- The cabinet side of a benchtop oven that carries the door latch's keeper. 400 a year.
- Datum: the cabinet's front face and the side's lower edge. The cabinet is 603 mm deep; its cover is 490 mm high.
- Below, it stands on the base's 25 mm wide flange, over three pins 82, 310 and 538 mm back and 15 mm in from the outer face. The pins' feet are 6.5 mm across.
- A hood of 1.2 mm sheet forms the cabinet's top and front and joins this side. No screws may show there. At the rear, the hood turns down by 20 mm.
- Removable rear panels take M4 screws 9 mm in from the outer face, 14, 255 and 273 mm up.
- The keeper has two M6 bolts, 12 mm back, 215.5 and 312.5 mm up, with a tapped plate 15 mm wide inside. The handle's 70 N puts 70 × 52/37 = 98 N down on it, the door's springs 128 / 2 = 64 N forward.

This wall joins four neighbours, so each of its edges is folded inward as a flange. It is 1.2 mm DC01 steel, laser-cut, bent and powder-coated.

The top and front flanges are 20 mm wide and lie 1.2 mm inside the cabinet's outline. The hood laps over them as far as the bends, and spot welds replace screws.

The lower flange is 25 mm wide, to match the base. Its three 7.5 mm holes clear the pins' feet by 0.5 mm, so the whole cover can be lowered on them.

The rear flange has three 5.4 mm holes for pressed-in nuts, because 1.2 mm is too thin for an M4 thread. It stops 0.5 mm below the hood's turned-down edge.

For the keeper there are two 7 mm holes. The tapped plate behind them begins 4.5 mm from the cabinet's front, and the front bend ends at 3.6 mm, so the plate lies on flat sheet. It spreads the keeper's load.

The part in CadQuery (millimetres):

```python
"""Latch side."""

import cadquery as cq

SHEET = 1.2
BEND = 2 * SHEET  # outside radius
GAP = 0.5  # between the edges of panels
WIDTH, DEPTH = 454, 603
HALF = WIDTH / 2
FOOT_H, BASE_H, COVER_H = 20, 126, 490
SEAM_Z = FOOT_H + BASE_H
AXIS_Z = 410  # chamber, port, door and latch
SEAT_FLANGE = 25
BACK_FLANGE = 20
WELD_FLANGE = 20
CLINCH = 5.4
CLEAR_6 = 7
SEAT_PINS = [(x, HALF - 15) for x in (-82, -310, -538)]  # they line the cover up on the base
SEAT_HOLE = 7.5
BACK_EDGE = 9
SCREWS = [(HALF - BACK_EDGE, z) for z in (AXIS_Z + BACK_EDGE, AXIS_Z - BACK_EDGE, 160)]
KEEPER = (76, 115, 97, 5)
KEEPER_X = -12


def hat_bolts(x, hat):
    return [(x, AXIS_Z + s * hat[2] / 2) for s in (-1, 1)]


def lowered(points, by):
    return [(u, z - by) for u, z in points]


bolts = hat_bolts(KEEPER_X, KEEPER)

top, lap = COVER_H - SHEET, HALF - WELD_FLANGE

# wall with the seat flange and the top flange
wall = (
    cq.Workplane("YZ", origin=(BEND - DEPTH, 0, 0))
    .moveTo(HALF - SEAT_FLANGE, 0)
    .lineTo(HALF - BEND, 0)
    .tangentArcPoint((BEND, BEND))
    .lineTo(HALF, top - BEND)
    .tangentArcPoint((-BEND, BEND))
    .lineTo(lap, top)
    .lineTo(lap, top - SHEET)
    .lineTo(HALF - BEND, top - SHEET)
    .tangentArcPoint((SHEET, -SHEET))
    .lineTo(HALF - SHEET, BEND)
    .tangentArcPoint((-SHEET, -SHEET))
    .lineTo(HALF - SEAT_FLANGE, SHEET)
    .close()
    .extrude(DEPTH - SHEET - 2 * BEND)
)

# front half of the wall with the weld flange
front = (
    cq.Workplane("XY", origin=(0, 0, BEND))
    .moveTo(-SHEET, lap)
    .lineTo(-SHEET, HALF - BEND)
    .tangentArcPoint((-BEND, BEND))
    .lineTo(-DEPTH / 2, HALF)
    .lineTo(-DEPTH / 2, HALF - SHEET)
    .lineTo(-SHEET - BEND, HALF - SHEET)
    .tangentArcPoint((SHEET, -SHEET))
    .lineTo(-2 * SHEET, lap)
    .close()
    .extrude(top - 2 * BEND)
)

# back half of the wall with the back flange
back = (
    cq.Workplane("XY", origin=(0, 0, BEND))
    .moveTo(-DEPTH / 2, HALF)
    .lineTo(BEND - DEPTH, HALF)
    .tangentArcPoint((-BEND, -BEND))
    .lineTo(-DEPTH, HALF - BACK_FLANGE)
    .lineTo(SHEET - DEPTH, HALF - BACK_FLANGE)
    .lineTo(SHEET - DEPTH, HALF - BEND)
    .tangentArcPoint((SHEET, SHEET))
    .lineTo(-DEPTH / 2, HALF - SHEET)
    .close()
    .extrude(COVER_H - BACK_FLANGE - GAP - BEND)
)

bolt_holes = (
    cq.Workplane("XZ", origin=(0, HALF, 0))
    .pushPoints(lowered(bolts, SEAM_Z))
    .circle(CLEAR_6 / 2)
    .extrude(SHEET)
)
pin_holes = cq.Workplane("XY").pushPoints(SEAT_PINS).circle(SEAT_HOLE / 2).extrude(SHEET)
screw_holes = (
    cq.Workplane("YZ", origin=(-DEPTH, 0, 0))
    .pushPoints(lowered(SCREWS, SEAM_Z))
    .circle(CLINCH / 2)
    .extrude(SHEET)
)

result = wall.union(front).union(back).cut(bolt_holes).cut(pin_holes).cut(screw_holes)
```
